A spot-welding robot needs the piece that joins its last reducer to the gun, 300 a year. From the reducer's carrier face, the tool face lies 135 mm ahead, with the rim, bore and threads of ISO 9409-1-125-6-M10 and two opposite 8 H7 dowel holes on the 125 mm circle. The carrier is 160 mm across, stands 6 mm clear of its case, and has eight M10 bolts from behind on a 120 mm circle and an 8 mm pin on that circle at 0°; case screw heads begin at 96 mm radius. A 70 mm tube flange, with its screw heads, stands 9 mm proud in the middle, and leads from its 44 mm bore must get out sideways. A 4 mm zero gauge enters radially at 180°, 2 mm ahead of the carrier face. The gun weighs 210 kg, centred 240 mm beyond the tool face; drive torque peaks at 1,225 N m.

The job is a stiff spacer that leads can leave. I cast it in ductile iron on its side, with one core for the 126 mm room and two opposite windows, 74 mm wide and 72 high. Cutting the piece from solid bar would waste more than half the metal.

Bending at the windows' foot is 2,060 N × 0.35 m = 720 N m. The two remaining walls, at least 17 mm thick, have a modulus of roughly 105,000 mm³, so the stress stays under 10 MPa.

The tool plate is 31 mm thick, which keeps the 20 mm threads blind. The root plate is 24 mm thick for 15 mm threads. Its 74 mm opening clears the tube flange, and a 4 mm skirt centres on the carrier. At 186 mm across, the root passes 3 mm inside the case's screw heads. Both ends are turned, and the holes are drilled in a jig.

The model, in FreeCAD:

```python
"""Tool flange. z = 0 is the wrist centre, the carrier's face lies at z = 208, and the tool face looks to +z."""

import math
import FreeCAD as App
import Part
from FreeCAD import Vector

NOSE_LENGTH = 343  # wrist centre to the tool face
UP = Vector(0, 0, 1)
DOWN = Vector(0, 0, -1)
REAR = Vector(-1, 0, 0)


def spaced(count, first=None):
    """Angles at even steps, by default astride the x axis."""
    return tuple((180 / count if first is None else first) + 360 * k / count for k in range(count))


def around(circle, angles, z):
    return [Vector(circle / 2 * math.cos(math.radians(a)), circle / 2 * math.sin(math.radians(a)), z) for a in angles]


def spun(profile):
    """The solid that a profile of (radius, z) gives about the z axis."""
    points = [Vector(r, 0, z) for r, z in profile]
    return Part.Face(Part.makePolygon(points + points[:1])).revolve(Vector(0, 0, 0), UP, 360)


PITCH = {3: 0.5, 4: 0.7, 5: 0.8, 6: 1, 8: 1.25, 10: 1.5, 12: 1.75, 16: 2, 24: 3}
POINT = 0.3  # height of a drill's point, in diameters


def holes(at, out, d, depth, kind):
    """Like holes with their mouths at `at`, facing `out`. depth: of the thread or the full diameter."""
    if kind == "tap":
        drill = round(d - PITCH[d] + 0.01, 1)
        drilled = depth + 3 * PITCH[d]
    else:  # ream
        drill = d - 0.2
        drilled = depth + 0.5
    tool = spun([(0, 1), (d / 2, 1), (d / 2, -depth), (drill / 2, -depth), (drill / 2, -drilled), (0, -drilled - POINT * drill)])
    turn = App.Rotation(UP, out)
    return [tool.transformed(App.Placement(p, turn).toMatrix()) for p in at]


# The reducer that carries the flange
J6_ORIGIN = 156
J6_FACE = 52
J6_CARRIER = 160
J6_BOLTS = (10, 120, spaced(8))  # thread, circle, angles
J6_DOWEL = (120, 0)  # circle and angle of the pin that clocks the link on the carrier
CARRIER_DOWEL = (8, 20)

NOSE_ROOT, NOSE_ROOT_D, NOSE_D, NOSE_BORE, TOOL_CIRCLE, NOSE_WAY = 204, 186, 160, 80, 125, 74
NOSE_ROOM, NOSE_WINDOW = (232, 312, 126), (72, 74, 20)
NOSE_SEAT = J6_ORIGIN + J6_FACE
NOSE_OUTSIDE = [(NOSE_ROOT_D / 2, NOSE_ROOT), (NOSE_ROOT_D / 2, 214), (86, 232), (81.5, 256), (NOSE_D / 2, 290), (NOSE_D / 2, NOSE_LENGTH - 3), (NOSE_D / 2 - 3, NOSE_LENGTH)]
NOSE_INSIDE = [(NOSE_BORE / 2 + 1, NOSE_LENGTH), (NOSE_BORE / 2, NOSE_LENGTH - 1), (NOSE_BORE / 2, 280), (NOSE_WAY / 2, 280), (NOSE_WAY / 2, NOSE_SEAT), (J6_CARRIER / 2, NOSE_SEAT),
               (J6_CARRIER / 2, NOSE_ROOT + 1), (J6_CARRIER / 2 + 1, NOSE_ROOT)]
NOSE_HOLES = {
    "carrier": holes(around(J6_BOLTS[1], J6_BOLTS[2], NOSE_SEAT), DOWN, J6_BOLTS[0], 15, "tap"),
    "carrier's dowel": holes(around(J6_DOWEL[0], [J6_DOWEL[1]], NOSE_SEAT), DOWN, CARRIER_DOWEL[0], CARRIER_DOWEL[1] / 2 + 1, "ream"),
    "zero": holes([Vector(-NOSE_ROOT_D / 2, 0, NOSE_ROOT + 6)], REAR, 4, 7, "ream"),  # for the 4 mm zero gauge
    "tool": holes(around(TOOL_CIRCLE, spaced(6, 0), NOSE_LENGTH), UP, 10, 20, "tap"),
    "dowels": holes(around(TOOL_CIRCLE, spaced(2, 90), NOSE_LENGTH), UP, 8, 15, "ream"),
}


def nose_room():
    bottom, top, diameter = NOSE_ROOM
    height, width, radius = NOSE_WINDOW
    room = Part.makeCylinder(diameter / 2, top - bottom, Vector(0, 0, bottom))
    room = room.makeFillet(8, [e for e in room.Edges if isinstance(e.Curve, Part.Circle)])
    window = Part.makeBox(250, width, height, Vector(-125, -width / 2, bottom))
    window = window.makeFillet(radius, [e for e in window.Edges if e.BoundBox.XLength > 249])
    return room.fuse(window).removeSplitter()


def make_tool_flange():
    flange = spun(NOSE_OUTSIDE + NOSE_INSIDE)
    flange = flange.cut(nose_room())
    return flange.cut([tool for tools in NOSE_HOLES.values() for tool in tools])


result = make_tool_flange()
Part.show(result)
```
